When our rover's hopper is down it should stand on rubber pads and not on its thin floor. Design the runner that goes between, one along each side.

The hopper's floor is 2 mm aluminium sheet, and its underside is 20 mm above the pads. Lengthwise, measure from the rear face of a 25.4 mm cross tube under the hopper's front. The pads are centred 33.3 and 243.3 mm behind it, and the floor starts to bend upward at about 272 mm. Sideways, the pads' centres are 15 mm in from the hopper's outer side, and their top faces are 13.4 mm across. Nothing should stand out past that side.

The full hopper weighs 470 N, and the rear pads take about 200 N each. Two a year; dusty.

A 20 mm gap and a straight run suit a plain length of 20 mm square tube with 2 mm wall. It needs no machining beyond two saw cuts. 6061-T6 welds to the aluminium floor and stiffens its edge.

The length is 265.3 mm. It butts against the cross tube at the front, passes over both pads, and stops about 7 mm before the floor's bend, so the tube lies on flat sheet throughout.

Its outer wall is flush with the hopper's side. The tube then covers all but 1.7 mm of each pad's top face.

Strength is ample. Half the hopper's weight, 235 N, put midway between pads 210 mm apart gives 12.3 N m. Over a modulus of 787 mm³ that is 16 MPa.

CAD program (build123d, mm):

```python
"""Skid."""

from build123d import *

TUBE, TUBE_WALL = 25.4, 3.2
SKID = 20
SKID_WALL = 2
SKID_REAR = 292
FRONT_TUBE_X = 14
SKID_FRONT = FRONT_TUBE_X + TUBE / 2


def tube_section(width=TUBE, height=TUBE, wall=TUBE_WALL):
    with BuildSketch(Plane.YZ) as section:
        Rectangle(width, height)
        Rectangle(width - 2 * wall, height - 2 * wall, mode=Mode.SUBTRACT)
    return section.sketch


with BuildPart() as skid:
    extrude(tube_section(SKID, SKID, SKID_WALL), SKID_REAR - SKID_FRONT)

result = skid.part
```
